A current sensor sits round a copper stud, 56 mm in diameter, in each pole of a circuit breaker. Its windings lie in a case filled with resin; your part closes the case's mouth.

Take everything from the stud's axis. Outside, the case is a circle of radius 53 with a foot 76 wide that ends 79.8 below the axis, with 4 mm corners. Its wall is 2 thick, and an inner barrel round the stud comes flush with the mouth. A winding of 49 mm outer radius also reaches the mouth. The pole's partition is 2 mm in front of the mouth. Four thin leads must pass forward into a duct that lies 72 to 80 below the axis.

The stud is live and may reach 120 °C. There is no load once the part is fitted. 12,000 a year.

Heat, live copper and 12,000 pieces point to injection moulded PBT with 30 % glass, flame retardant.

The plate is 2 mm thick, which fills the space to the partition, and follows the case's outline. Its bore is 56.3, so it slides over the stud with 0.15 a side.

A lip on the back, 2 high and 1.2 thick, centres it in the case with 0.1 of play. The lip fits because the winding's radius is 49 and the case's inside is 51: it occupies 49.7 to 50.9. With the lip as guide, the lid needs no screws and can be glued. The resin does this: the lid must be pressed in before it sets, because the lip takes up room that the resin fills. Put a ring of resin on the barrel's end too, or an open seam leads from the live stud to the winding. Wipe out what this squeezes into the bore before it sets, as the stud has only 0.15 a side there.

The leads leave through a slot 10 x 4, from 73 to 77 below the axis, in line with the duct. The lip is interrupted there, so it can't pinch them.

CAD program (FreeCAD, mm):

```python
"""Sensor lid.

The stud's axis is the line x = 0, z = 105. The plate's front is at y = 176, and +y points to the rear, into the case.
"""

import math

import FreeCAD as App
import Part
from FreeCAD import Vector


def grown(box, by):
    return (box[0] - by, box[1] + by, box[2] - by, box[3] + by)


GAP = 0.2
POLE_FLOOR = 25
SHELL_WALL = 6
PARTITION = 170
LOWER_Z = 105
STUD_D = 56
REAR_COVER_Y = 206
SENSOR_Y = (PARTITION + SHELL_WALL, REAR_COVER_Y)
SENSOR_R = 53
SENSOR_FOOT = 38
SENSOR_WALL = 2
LEAD_SLOT = (-5, 5, 28, 32)


def rect(box, y, depth):
    """A block over (x0, x1, z0, z1), from y towards the rear."""
    return Part.makeBox(box[1] - box[0], depth, box[3] - box[2], Vector(box[0], y, box[2]))


def sensor_outline(inset, y):
    """A disc on a foot with rounded lower corners, as a face at y."""
    radius = SENSOR_R - inset
    x0, x1, z0, _ = grown((-SENSOR_FOOT, SENSOR_FOOT, POLE_FLOOR + GAP, LOWER_Z), -inset)
    r = 4 - inset
    k = r * (1 - math.sqrt(0.5))
    neck_z = LOWER_Z - math.sqrt(radius**2 - x1**2)

    neck_right = Vector(x1, y, neck_z)
    neck_left = Vector(x0, y, neck_z)
    left = Vector(x0, y, z0 + r)
    bottom_left = Vector(x0 + r, y, z0)
    bottom_right = Vector(x1 - r, y, z0)
    right = Vector(x1, y, z0 + r)
    curves = [
        Part.Arc(neck_right, Vector(0, y, LOWER_Z + radius), neck_left),
        Part.LineSegment(neck_left, left),
        Part.Arc(left, Vector(x0 + k, y, z0 + k), bottom_left),
        Part.LineSegment(bottom_left, bottom_right),
        Part.Arc(bottom_right, Vector(x1 - k, y, z0 + k), right),
        Part.LineSegment(right, neck_right),
    ]
    return Part.Face(Part.Wire([c.toShape() for c in curves]))


plate = sensor_outline(0, SENSOR_Y[0]).extrude(Vector(0, SENSOR_WALL, 0))
stud_hole = Part.makeCylinder(
    (STUD_D + 0.3) / 2, SENSOR_WALL, Vector(0, SENSOR_Y[0], LOWER_Z), Vector(0, 1, 0)
)
lead_slot = rect(LEAD_SLOT, SENSOR_Y[0], SENSOR_WALL)
lead_slot = lead_slot.makeFillet(1.5, [e for e in lead_slot.Edges if e.BoundBox.YLength > 1])
plate = plate.cut(stud_hole).cut(lead_slot)

# the lip locates it in the case
lip_y = SENSOR_Y[0] + SENSOR_WALL
lip_face = sensor_outline(SENSOR_WALL + 0.1, lip_y)
lip = lip_face.extrude(Vector(0, 2, 0))
lip = lip.cut(lip_face.makeOffset2D(-1.2).extrude(Vector(0, 2, 0)))
lip = lip.cut(rect(grown(LEAD_SLOT, 2), lip_y, 2))

result = plate.fuse(lip).removeSplitter()
Part.show(result)
```
